The shaft carries the swinging beam of a sprue picker on one end and is turned by a crank on the other. Distances run along the axis from the front bearing's outer face, positive toward the crank.

- Front bearing: bore 30, from 0 to 16. Rear bearing: bore 30, from 132 to 145. A loose tube spaces their inner rings.
- Beam bracket: bore 30, chamfered 1 mm at the bearing's side, from -71 to -15, key 8 x 7 x 40 centred at -43.
- Crank: bore 25, from 164 to 186, key 8 x 7 x 18 centred at 174, in line with the other key. The crank is cast aluminium, and an M6 screw, 33 from the axis, pinches its slit hub, 54 across, on the shaft.
- A nut M30 x 1.5 fills 145 to 163 and clamps the bearings.
- Each hub is drawn on by a washer and an M8 x 25 screw; the washers are 6 thick.
- Bending up to 245 N m at the front bearing, torque up to 130 N m, reversing.
- 600 a year.

Bending governs. 245 N m on a 30 mm section is 92 MPa, and 130 N m of torque adds 24 MPa of shear, together about 102 MPa. C45 takes that without heat treatment, with the collar's corners rounded as below. I turn the shaft from bar with a tailstock, mill the keyways and grind the bearing seats.

A 40 mm collar from -15 to 0 gives the bracket and the front bearing a shoulder each. Both its inner corners lie just where the bending peaks. With only a 0.2 mm tool radius, such a corner multiplies the 92 MPa by about 3.4, to some 310 MPa. Untreated C45 bears about 290 in reversed bending, half its strength of 580, so the reversing load can crack the shaft there. Both corners therefore have a radius of 0.8: the factor falls to about 2.4, or 220 MPa. The torque's shear doubles there to 48, which makes it 235 together and leaves about a fifth for the turned surface and the shaft's size. The radius still clears the 1 mm corners of bearing and bracket. The bearing seats are 30.01 for a light press. Between them the shaft drops to 29.4, so the front ring's seat ends soon after the ring and the spacer slides on freely. A 27.6 groove lets the thread run out before the rear seat.

The crank seat steps down to 25, which makes its shoulder at 164. Both keyways are 4 deep. The crank's key is too short to carry 130 N m alone: at the 25 mm seat that is 10.4 kN on 10 x 3 mm of straight flank, 347 MPa in an aluminium hub. The pinch and the end screw must hold the greater part by friction, so both are tightened to their full torque. The M6 then pulls about 10 kN. The hub hinges in the wall behind the key, 21 mm from the axis, so each half presses on the shaft with 10 x (33 + 21) / 21, about 26 kN, and at a friction of 0.12 the pinch holds 78 N m. The end screw presses the hub on its shoulder with about 14 kN at a radius of 14, which holds another 23. Some 30 N m are left for the key, or 80 MPa, and cast aluminium bears that. Each end stops 1 mm inside its hub, so the washer presses on the hub and not on the shaft. The M8 threads are 20 deep, enough for the 18 mm of screw that enters.

The model, in CadQuery:

```python
"""Swing shaft."""

import math
import cadquery as cq

PITCH = {3: 0.5, 4: 0.7, 5: 0.8, 6: 1, 8: 1.25, 10: 1.5, 12: 1.75, 16: 2}
LEAD = 0.5  # lead-in chamfer
SHAFT_KEY = (8, 7, 40)
CRANK_KEY = (8, 7, 18)
FRONT_FACE_X = -45
FRONT_BEARING = (30, 62, 16)
REAR_BEARING_X = 87
SHAFT_D, COLLAR_D, CRANK_SEAT_D = 30, 40, 25
COLLAR_ROOT_R = 0.8  # both inner corners of the collar; bearing and bracket have corners of 1
HUB_X = (-116, -60)
NUT_X = (100, 118)
CRANK_X = (119, 141)
CRANK_KEY_X = 129


def turned(points):
    """A half section in x and z, revolved about z."""
    return cq.Workplane("XZ").polyline(points).close().revolve(360, (0, 0, 0), (0, 1, 0))


def stepped(start, *steps, lead=LEAD):
    """Half section of a turned piece along z. Each step is (diameter, end); outer corners are chamfered."""
    radii = [0, *(d / 2 for d, _ in steps), 0]
    ends = [start, *(z for _, z in steps)]
    points = []
    for k, z in enumerate(ends):
        a, b = radii[k], radii[k + 1]
        c = min(lead, abs(b - a))
        corner = [(a, z), (b - c, z), (b, z + c)] if b > a else [(a, z - c), (a - c, z), (b, z)]
        points += [p for i, p in enumerate(corner) if i == 0 or math.dist(p, corner[i - 1]) > 1e-6]
    return points


def tapped(d, depth):
    """A tapped hole at its major diameter, down from z = 0; under the thread the core runs on for three pitches."""
    pitch = PITCH[d]
    core_d, core_depth = round(d - pitch + 0.01, 1), depth + 3 * pitch
    return turned([
        (0, 0),
        (d / 2, 0),
        (d / 2, -depth),
        (core_d / 2, -depth),
        (core_d / 2, -core_depth),
        (0, -core_depth - 0.18 * core_d),
    ])


def make_swing_shaft():
    """Along z, with the crank at the upper end; the front bearing's outer face, the brief's zero, is at z = -45."""
    seat = FRONT_FACE_X + FRONT_BEARING[2]
    shaft = turned(stepped(
        HUB_X[0] + 1,
        (SHAFT_D - 0.02, HUB_X[1]),
        (COLLAR_D, FRONT_FACE_X),
        (SHAFT_D + 0.01, seat + 2),
        (SHAFT_D - 0.6, REAR_BEARING_X - 2),
        (SHAFT_D + 0.01, NUT_X[0] - 1),
        (27.6, NUT_X[0] + 3),
        (SHAFT_D, CRANK_X[0]),
        (CRANK_SEAT_D - 0.02, CRANK_X[1] - 1),
    ))
    shaft = (
        shaft.edges("%CIRCLE")
        .filter(lambda e: e.radius() < SHAFT_D / 2 + 1 and round(e.Center().z, 2) in (HUB_X[1], FRONT_FACE_X))
        .fillet(COLLAR_ROOT_R)  # the bending peaks here
    )

    hole = tapped(8, 20)
    shaft = shaft.cut(hole.rotate((0, 0, 0), (1, 0, 0), 180).translate((0, 0, HUB_X[0] + 1)))
    shaft = shaft.cut(hole.translate((0, 0, CRANK_X[1] - 1)))

    for (w, h, length), d, z in ((SHAFT_KEY, SHAFT_D, sum(HUB_X) / 2), (CRANK_KEY, CRANK_SEAT_D, CRANK_KEY_X)):
        keyway = (
            cq.Workplane("YZ")
            .workplane(offset=d / 2 - h / 2 - 0.5)
            .center(0, z)
            .slot2D(length, w, 90)
            .extrude(h)
        )
        shaft = shaft.cut(keyway)
    return shaft


result = make_swing_shaft()
```
